Two of these plates, 24 mm apart, form the cage of a switch's snap toggle. Origin: the switch block's centre.
- Crank pivot, 6 mm, at (-17.5, 0)
- Two 5 mm crank pins pass through at 13 mm radius from the pivot; the plates stop them, at every snap, 50° to each side of the x axis
- Spring levers turn on 4 mm trunnions at (-60.5, 0) and (25.5, 0); 269 N each, shared by both plates
- Pillars with 5.5 mm spigots at (±35, ±31)
- The rear plate is located by 6 mm pegs at x 0 and ±35, y ±18, and keeps 16 mm buffers on them; it also keeps the 29 mm drive rings at (±17.5, 0) and (52.5, 0) on their rotors
- Worst pivot load, on the front plate: 680 N from a link ahead of it, 680 x 43.5 / 26.5 = 1,120 N
- Room: 134 x 78 mm, less 9.2 mm posts at (0, ±30) with ribs of 28.7 x 2.3 mm along x, and less a 9.5 mm screw head at (60, 0), level with the front plate in one of the switch's two blocks
- 40,000 a year

Each snap of the toggle ends in this plate, so it is bearing and stop in one. Two curved slots, 5.2 mm wide, guide the crank's pins, and their ends catch them after 100°. Soft steel would be beaten out there. The plate is blanked from 2.5 mm C45, and the zone with the slots and the pivot hole is induction hardened.

The pivot presses with 1,120 / (6 x 2.5) = 75 N/mm². The trunnions see 135 / (4 x 2.5) = 14 N/mm² and run in plain holes.

The outline follows the neighbours. Between x -28.5 and 28.5 it stays within y ±24.5, which clears the posts by 0.9 mm. Four ears reach out to y ±37.5 for the pillars, and one end runs on to x -66 around the outer trunnion. The other stops at x 54, just past the centre of the last drive ring and 1.25 mm short of the screw head.

Six 6.1 mm holes dowel the rear plate on the pegs. The front plate has them too without using them, so that one tool makes both.

The part in OpenSCAD (millimetres):

```openscad
// Flange.

$fn = 96;

PLAY = 0.2;
PITCH = 35;
BAYS = [for (k = [0:3]) (k - 1.5) * PITCH];
POLES = [for (k = [1:3]) BAYS[k]];  // the left bay stays empty
PARTITIONS = [-PITCH, 0, PITCH];
PIN_D = 5;
PIVOT_D = 6;
FLANGE_T = 2.5;
ROD_Y = 18;
PEG_D = 6;
PEGS = [for (x = PARTITIONS, y = [-ROD_Y, ROD_Y]) [x, y]];
TOGGLE_X = POLES[0];
CRANK_SWING = 100;
CRANK_R = 13;
SEAT_X = 43;
SPIGOT_D = 5.5;
FLANGE_SCREWS = [for (x = [-PITCH, PITCH], y = [-31, 31]) [x, y]];
TRUNNION_D = 4;
RUN_D = PIN_D + PLAY;
FLANGE_HALF = [
    [54, 16, 3], [41.5, 24.5, 3], [41.5, 37.5, 6], [28.5, 37.5, 6], [28.5, 24.5, 2],
    [-28.5, 24.5, 2], [-28.5, 37.5, 6], [-41.5, 37.5, 6], [-41.5, 24.5, 3], [-66, 10, 3]
];
FLANGE_OUTLINE = with_mirror(FLANGE_HALF);

// Corners (x, y, radius) followed by their mirror image below the x axis.
function with_mirror(side) = concat(
    side,
    [for (i = [len(side) - 1:-1:0]) [side[i][0], -side[i][1], side[i][2]]]
);

function xy(c) = [c[0], c[1]];
function unit(v) = v / norm(v);

// Points of the arc that rounds the corner p between the corners before and after it.
function rounding_arc(before, p, after, r) =
    let (
        a = unit(before - p),
        b = unit(after - p),
        half = acos(a * b) / 2,
        centre = p + unit(a + b) * r / sin(half),
        from = p + a * r / tan(half) - centre,
        start = atan2(from[1], from[0]),
        sweep = (cross(a, b) < 0 ? 1 : -1) * (180 - 2 * half),
        steps = max(2, ceil(abs(sweep) / 360 * $fn))
    )
    [for (k = [0:steps])
        let (t = start + sweep * k / steps)
        centre + r * [cos(t), sin(t)]];

// The face inside corners (x, y, radius).
module outline(corners) {
    n = len(corners);
    polygon([
        for (i = [0:n - 1])
            each rounding_arc(
                xy(corners[(i + n - 1) % n]), xy(corners[i]),
                xy(corners[(i + 1) % n]), corners[i][2]
            )
    ]);
}

module circles(places, d) {
    for (p = places) translate(p) circle(d = d);
}

function corner(radius, angle, rounding, out = 0) = [
    radius * cos(angle) - out * sin(angle),
    radius * sin(angle) + out * cos(angle),
    rounding
];

// Corners (x, y, radius) of a slot on the radius r, half degrees to each side of x, with round ends.
function curved_slot(r, half, width) =
    let (mid = cos(half / 2))
    with_mirror([
        corner((r + width / 2) / mid, half / 2, r + width / 2 - 0.1),
        corner(r + width / 2, half, width / 2 - 0.05, width / 2),
        corner(r - width / 2, half, width / 2 - 0.05, width / 2),
        corner((r - width / 2) / mid, half / 2, r - width / 2 - 0.1)
    ]);

GUIDE = curved_slot(CRANK_R, CRANK_SWING / 2 - 0.4, RUN_D);  // its ends stop the drive pins

module flange() {
    linear_extrude(FLANGE_T)
        difference() {
            outline(FLANGE_OUTLINE);
            circles([[TOGGLE_X, 0]], PIVOT_D + PLAY);
            circles([for (s = [-1, 1]) [TOGGLE_X + s * SEAT_X, 0]], TRUNNION_D + PLAY);
            circles(FLANGE_SCREWS, SPIGOT_D);
            circles(PEGS, PEG_D + 0.1);
            for (a = [0, 180])
                translate([TOGGLE_X, 0]) rotate(a) outline(GUIDE);
        }
}

flange();
```
